- Canister for 10 kg (11 litres) of 18 to 24 mm clay balls under a drone; 50 a year.
- Datum: rim's top face, on the vertical axis.
- Rim: bolts up to a flat 290 mm lid by eight M4 screws on a 134 mm radius: four on the axes, four at (±81, ±107). They carry 200 N in a 2 g pull-up.
- A metering unit enters from above, 247 mm across at its soft lip. The lip must seal on the canister's wall at 123.5 mm radius, 287 mm down. Its drive takes 2 litres above that.
- Metered balls fall from there into a spinning collar, 85 mm bore, top edge 382 mm down. The outlet must enter it without touching. The collar's 8 mm shaft comes down through the middle of the outlet.
- Two M4 eyes for elastic stays, on opposite sides, 280 mm down.
- Room: 330 mm diameter. Sun, rain, knocks.

Seed and drive need 13 litres above the lip. A cylinder 300 mm outside with a 3 mm wall holds 679 cm² x 26.6 cm = 18 litres, so about 16 remain for seed and the balls need not be packed to the lid.

Below it a cone falls at 44 degrees. The soft lip rests on its upper part, and metered balls roll down the rest into a neck of 74 mm bore. The shaft in its middle leaves a gap of 33 mm, 1.4 times the largest ball, which is enough for balls that come singly. The neck is 80 mm outside and 388 mm down, so it enters the spinning collar by 6 mm with 2.5 mm clear all round.

The top turns inward to a 248 mm mouth, which just passes the metering unit. This rim takes eight 6 mm holes for M4 rivet nuts, at 25 N each. Four 4.5 mm holes go through the wall: two for the eyes, two spare ones closed with screws.

HDPE stands knocks and wet clay. Rotational moulding makes the hollow shape in one piece from a simple mould; mouth and neck are trimmed afterwards.

CAD program (CadQuery, mm):

```python
"""Hopper. z points up, and the rim's top face, the datum, lies at z = 530."""

import math
import cadquery as cq

EYE_R = 135
HOPPER_D, HOPPER_WALL, HOPPER_TOP, CONE_TOP, CONE_END, NECK_D, NECK_END = 300, 3, 530, 264, 158, 80, 142
BAND_Z, BAND_OUT, BLANK_Z, BLANK_R = 502, 1.5, 278, 47
MOUTH_D = 248
RIM_R = 134
RIM_NUT = 6
HANGER_BOLT_X = 81
CLEAR = {3: 3.4, 4: 4.5}


def sin(angle):
    return math.sin(math.radians(angle))


def cos(angle):
    return math.cos(math.radians(angle))


def tan(angle):
    return math.tan(math.radians(angle))


def polar(radius, angle):
    return radius * cos(angle), radius * sin(angle)


def circle_of(diameter, count, first=0, centre=(0, 0)):
    return [(centre[0] + x, centre[1] + y) for x, y in (polar(diameter / 2, first + 360 * k / count) for k in range(count))]


def grid(pitch, centre=(0, 0)):
    return [(centre[0] + i * pitch[0] / 2, centre[1] + j * pitch[1] / 2) for i, j in ((1, 1), (-1, 1), (-1, -1), (1, -1))]


def cone_z(radius):
    """Height of the hopper's outer cone at a radius."""
    return CONE_END + (radius - NECK_D / 2) * tan(CONE_SLOPE)


CONE_SLOPE = math.degrees(math.atan2(CONE_TOP - CONE_END, (HOPPER_D - NECK_D) / 2))
HANGER_RIM_Y = math.sqrt(RIM_R**2 - HANGER_BOLT_X**2)
RIM_HOLES = grid((2 * HANGER_BOLT_X, 2 * HANGER_RIM_Y)) + circle_of(2 * RIM_R, 4)


def on_cone(radius, angle):
    """A place on the hopper's cone, z pointing out of the wall."""
    turn = cq.Location((0, 0, 0), (0, 0, 1), angle)
    return turn * cq.Location((radius, 0, cone_z(radius)), (0, 1, 0), 180 - CONE_SLOPE)


def rounded(corners):
    """A sketch of a polygon whose corners (x, y, radius) are rounded."""
    points = [corner[:2] for corner in corners]
    sketch = cq.Sketch().polygon(points + points[:1])
    for x, y, radius in corners:
        if radius:
            sketch = sketch.vertices(cq.selectors.NearestToPointSelector((x, y, 0))).fillet(radius).reset()
    return sketch


def hopper_corners(inset, spare=0):
    """Half section of the hopper's outside, or of its inside; spare draws the neck on past its trim line."""
    shift, wall = inset * tan(45 - CONE_SLOPE / 2), HOPPER_D / 2 - inset
    return [(0, NECK_END - spare, 0), (NECK_D / 2 - inset, NECK_END - spare, 0), (NECK_D / 2 - inset, CONE_END + shift, 8 + inset),
            (wall, CONE_TOP + shift, 18 - inset), (wall, BAND_Z - 4 * BAND_OUT, 8 + inset), (wall + BAND_OUT, BAND_Z, 8 - inset),
            (wall + BAND_OUT, HOPPER_TOP - inset, 8 - inset), (0, HOPPER_TOP - inset, 0)]


def revolved(corners):
    """The solid that a rounded half section sweeps about the z axis."""
    return cq.Workplane("XZ").placeSketch(rounded(corners)).revolve(360, (0, 0, 0), (0, 1, 0))


EYES = [on_cone(EYE_R, angle) for angle in (0, 180)]
BLANKS = [cq.Location((0, -HOPPER_D / 2, BLANK_Z), (1, 0, 0), 90), on_cone(BLANK_R, -90)]

hopper = revolved(hopper_corners(0)).cut(revolved(hopper_corners(HOPPER_WALL, 1)))

rim = cq.Workplane("XY", origin=(0, 0, HOPPER_TOP))
hopper = hopper.cut(rim.circle(MOUTH_D / 2).extrude(-HOPPER_WALL))
hopper = hopper.cut(rim.pushPoints(RIM_HOLES).circle(RIM_NUT / 2).extrude(-HOPPER_WALL))

for place in EYES + BLANKS:
    hopper = hopper.cut(
        cq.Workplane(cq.Plane(place)).workplane(offset=1).circle(CLEAR[4] / 2).extrude(-(HOPPER_WALL + 2))
    )

result = hopper
```
